Inside a display case, a pair of these uprights carries three wooden shelves as a loose riser that can be lifted out. Take the foot of the front edge as datum. The shelves' middles are 27, 81 and 135 mm behind it, and their undersides 50, 97 and 144 mm above the floor. Each shelf is 53 mm deep and has, over each upright, a blind mortise running front to back: 2.2 mm wide, 5.5 mm deep, round-ended and 40.3 mm long overall. The shelves are pushed on by hand, and these joints alone keep the uprights from leaning. With its goods at one end, a shelf puts up to 10 N on one upright. The uprights should hide as little as possible of the display. The case has 224 mm of depth inside; 4,000 uprights are needed each year.

To hide little, the upright is a single 2 mm sheet of clear acrylic, laser-cut to a stair outline 162 mm deep. Its three steps are 54 mm long and lie at 47, 94 and 141 mm, each 3 mm below its shelf.

From each step a tab 40 mm long rises 8.5 mm: 3 mm to the shelf and 5.5 mm to the mortise's floor. The tab's end therefore carries the shelf and sets its height. Even 10 N on one end is below 0.2 MPa.

At the sheet's corners the mortise measures 39 mm, so the tab bites 0.5 mm at each end. Its tips taper by 0.8 mm over 2 mm to lead it in. The roots have a 1 mm radius against cracks, and the 3 mm under the shelf keeps that radius clear of the mortise. The sheet is slender, so it should be held just under the tab while a shelf is pressed on.

CAD program (FreeCAD, mm):

```python
"""Support."""

import FreeCAD as App
import Part
from FreeCAD import Vector

WOOD = 11  # thickness of the shelves: bare sanded pine, grain along their length
SHEET = 2  # extruded acrylic, stock thickness, within 0.1
SHEET_R = 1  # corners of the outline
MORTISE_DEPTH = WOOD / 2
TAPER = 0.8, 2  # lead-in at the tip of a tight tab: along the edge, and high
STEPS, RUN, RISE = 3, 54, 47
TREADS = [((k + 0.5) * RUN, (k + 1) * RISE) for k in range(STEPS)]  # middle and height of each step
TENON_L = 40
SHELF_LIFT = 3  # the tenons bottom in the shelves and hold them this far above the steps


def tongue(length, height, lead_in):
    """A tab standing on y = 0, left to right, with its tip corners cut off as a lead-in."""
    x = length / 2
    along, high = lead_in
    end = [(x, 0), (x, height - high), (x - along, height)]
    return [(-u, v) for u, v in end] + end[::-1]


outline = [(0, 0)]
for middle, height in TREADS:
    outline.append((middle - RUN / 2, height))
    outline += [(middle + x, height + y) for x, y in tongue(TENON_L, SHELF_LIFT + MORTISE_DEPTH, TAPER)]
    outline.append((middle + RUN / 2, height))
outline.append((STEPS * RUN, 0))

wire = Part.makePolygon([Vector(x, y, -SHEET / 2) for x, y in outline + outline[:1]])
support = Part.Face(wire).extrude(Vector(0, 0, SHEET))
corners = [edge for edge in support.Edges if edge.BoundBox.ZLength > SHEET / 2]
support = support.makeFillet(SHEET_R, corners)

result = support
Part.show(result)
```
